A round guard disc hangs under the moving linkage of a robot's gripper, and four of these parts carry it from the gripper's frame. Take the top of the frame plate as height zero and its centre line as y = 0: the plate ends at y = 65 mm, and the disc's upper face lies 210 mm lower, with its fixing point at y = 174. The jaws' carriages fill the space below the plate out to y = 60. The disc weighs about 1.6 kg and is thrown about at up to 22 m/s², and people will lean on it during setting. With four to a gripper, 1,200 are wanted each year.

The two faces are parallel but offset, so a strip with two opposite bends joins them without any welded part. I cut it from 4 mm aluminium 5052-H32, which bends cold at an inner radius equal to its thickness, and make it 40 mm wide.

The upper tab lies on the plate and runs 5 mm past its edge before it turns down, so the bend clears the edge and the carriages. The strap then falls outward at 68° and flattens onto the disc. One M6 screw holds each end, at y = 49 and 174 mm.

The disc pulls with 1.6 x 22 = 35 N. If only two straps took it, each would bend with 17.5 x 210 / (40 x 4² / 6) = 34 MPa. The rest of the strength is there for people who lean on the disc.

CAD program (CadQuery, mm):

```python
"""Strap. z = 0 lies 102 above the top of the frame plate, and y = 0 on the plate's centre line."""

import math
import cadquery as cq

CLEARANCE = {3: 3.4, 4: 4.5, 5: 5.5, 6: 6.6, 8: 9, 10: 11, 12: 13.5, 16: 17.5, 20: 22}  # ISO 273, medium

ADAPTER = (128, 66, 135, 102, 14)  # upper flange, neck, lower flange, height, thickness of the flanges
BRIDGE = (430, 130, 15)
DISC_Z = -312
STRAP, STRAP_TAB, STRAP_REACH = (40, 4), 32, 178  # width and thickness

STRAP_KNEES = [(BRIDGE[1] / 2 + 8, -ADAPTER[3]), (STRAP_REACH - 22, DISC_Z)]  # y, z of the underside
STRAP_ANGLE = math.degrees(math.atan2(STRAP_KNEES[0][1] - STRAP_KNEES[1][1], STRAP_KNEES[1][0] - STRAP_KNEES[0][0]))
STRAP_ENDS = (BRIDGE[1] / 2 - STRAP_TAB, STRAP_REACH + 8)

(width, thick), ((y0, z0), (y1, z1)) = STRAP, STRAP_KNEES
shift = thick * math.tan(math.radians(STRAP_ANGLE / 2))


def knee(y, z):
    """Selects the edge across the strap at that corner of its profile."""
    return cq.selectors.NearestToPointSelector((0, y, z))


strap = (
    cq.Workplane("YZ")
    .polyline([
        (STRAP_ENDS[0], z0),
        (y0, z0),
        (y1, z1),
        (STRAP_ENDS[1], z1),
        (STRAP_ENDS[1], z1 + thick),
        (y1 + shift, z1 + thick),
        (y0 + shift, z0 + thick),
        (STRAP_ENDS[0], z0 + thick),
    ])
    .close()
    .extrude(width / 2, both=True)
    .edges(knee(y0, z0) + knee(y1 + shift, z1 + thick))
    .fillet(thick)
    .edges(knee(y1, z1) + knee(y0 + shift, z0 + thick))
    .fillet(2 * thick)
)

# M6 screws at the top and the foot
strap = (
    strap.copyWorkplane(cq.Workplane("XY", origin=(0, 0, z0 + thick)))
    .pushPoints([(0, BRIDGE[1] / 2 - 16), (0, STRAP_REACH - 4)])
    .hole(CLEARANCE[6])
)

result = strap
```
